Design the flywheel that carries a cross trainer's stride through its ends. Measure from the middle between two bracket plates, whose inner faces are 80 mm apart; right is positive.

- It turns on a fixed 10 mm axle, in ball bearings to be chosen. A shim and a nut take 6 mm at each end.
- A six-rib PJ belt (pitch 2.34) drives it at +26, on an effective diameter of 34. Belt pull is up to about 750 N.
- Brake magnets, 40 wide and centred at -6, sit below the rim, with their faces at radius 122 when closest. A conducting ring, 240 outside and 236 inside, will be shrunk on the rim. The iron under it must close the magnets' field.
- Store at least 50 J at 460 turns a minute, with 7 kg at most.
- Dry, warm air inside a housing. 10,000 a year.

Energy wants mass far out, and the magnets want iron under their ring. Grey cast iron gives both cheaply. The rim is 16 thick and 42 wide, a little wider than the magnets; the web is only 10. The inertia comes to 0.053 kg m2, or 62 J at 460 turns, for about 6.1 kg.

The rim is turned to 236.08, which leaves 0.08 for the shrink fit. Four radial 4 mm holes take pins that hold the ring when it is hot.

The hub is 68 long, all that the nuts leave. The belt's grooves are cut straight into its right end, which saves a separate pulley. They limit the bearing beneath: the groove bottoms lie at radius 14.8, so a 22 mm bearing (6900) leaves 3.8 mm of iron, where a 26 mm one would leave 1.8. The left end has room for a 6000.

It is sand-cast with fillets and draft, then turned on hub, seats and rim.

The part in OpenSCAD (millimetres):

```openscad
/* Flywheel. */

$fn = 96;

FLY_D = 240;
FLY_W = 42;
FLY_OUT = -6;
FLY_HUB = 34;
RING_T = 2;
HUB_PULLEY_D = 34;
BELT_OUT = 26;
RIB_PITCH = 2.34;
TIGHT = 0.01;

RIBS = [for (k = [0:5]) BELT_OUT + (k - 2.5) * RIB_PITCH];  // PJ grooves: 40 degrees, 2.34 apart
GROOVE_DEPTH = 2.2;
GROOVE_TIP = 0.4;
RIM_IN = 102;
RIM_D = FLY_D - 2 * RING_T + 0.08;  // the ring is shrunk on
PIN_D = 4;  // they hold it, centred, when it is hot
PIN_DEPTH = 14;
FLY_SEATS = [26 - TIGHT, 22 - TIGHT];  // a 6000 and a 6900

TURNED_FN = 360;
ARC_STEPS = 24;
eps = 0.01;

function unit(v) = v / norm(v);

// Points of an arc of radius r that rounds corner q between p and s.
function corner_arc(p, q, s, r) =
    let (
        u = unit(p - q),
        v = unit(s - q),
        half = acos(u * v) / 2,
        centre = q + unit(u + v) * r / sin(half),
        start = q + u * r / tan(half) - centre,
        from = atan2(start.y, start.x),
        sweep = -sign(cross(u, v)) * (180 - 2 * half)
    )
    [for (i = [0:ARC_STEPS])
        let (a = from + sweep * i / ARC_STEPS)
        centre + r * [cos(a), sin(a)]];

// Outline from corners [radius, z, fillet]; a fillet of 0 leaves the corner sharp.
function rounded(corners) =
    let (n = len(corners), pts = [for (c = corners) [c[0], c[1]]])
    [for (i = [0:n - 1])
        each (corners[i][2] > 0
            ? corner_arc(pts[(i + n - 1) % n], pts[i], pts[(i + 1) % n], corners[i][2])
            : [pts[i]])];

// A body of revolution about Z from corners [radius, z].
module turned(profile) {
    rotate_extrude($fn = TURNED_FN)
        polygon(profile);
}

module belt_groove(r) {
    outer = r + eps;
    mouth = GROOVE_TIP / 2 + (GROOVE_DEPTH + eps) * tan(20);
    turned([
        [r - GROOVE_DEPTH, -GROOVE_TIP / 2],
        [outer, -mouth],
        [outer, mouth],
        [r - GROOVE_DEPTH, GROOVE_TIP / 2]
    ]);
}

// Hub, web and rim, with draft to both sides of the web.
module flywheel_body() {
    left = FLY_OUT - FLY_W / 2;
    right = FLY_OUT + FLY_W / 2;
    r = RIM_D / 2;
    neck = HUB_PULLEY_D / 2;
    web_r = 4;  // web to hub and rim
    lip_r = 2;  // inner lips of the rim
    turned(rounded([
        [0, -FLY_HUB, 0],
        [21, -FLY_HUB, 0],
        [22, FLY_OUT - 5, web_r],
        [RIM_IN - 0.5, FLY_OUT - 5, web_r],
        [RIM_IN, left, lip_r],
        [r, left, 0],
        [r, right, 0],
        [RIM_IN, right, lip_r],
        [RIM_IN - 0.5, FLY_OUT + 5, web_r],
        [22, FLY_OUT + 5, web_r],
        [21.3, BELT_OUT - 10, 0],
        [neck, BELT_OUT - 10, 0],
        [neck, FLY_HUB, 0],
        [0, FLY_HUB, 0]
    ]));
}

module pin() {
    translate([FLY_D / 2 - PIN_DEPTH, 0, FLY_OUT])
        rotate([0, 90, 0])
            cylinder(h = PIN_DEPTH, d = PIN_D);
}

module wheel() {
    difference() {
        flywheel_body();

        // bore and bearing seats
        cylinder(h = 2 * FLY_HUB + 2 * eps, d = 18, center = true);
        translate([0, 0, -FLY_HUB - eps])
            cylinder(h = 8 + eps, d = FLY_SEATS[0]);
        translate([0, 0, FLY_HUB - 6])
            cylinder(h = 6 + eps, d = FLY_SEATS[1]);

        for (z = RIBS)
            translate([0, 0, z])
                belt_groove(HUB_PULLEY_D / 2);

        for (a = [45:90:315])
            rotate([0, 0, a])
                pin();
    }
}

wheel();
```
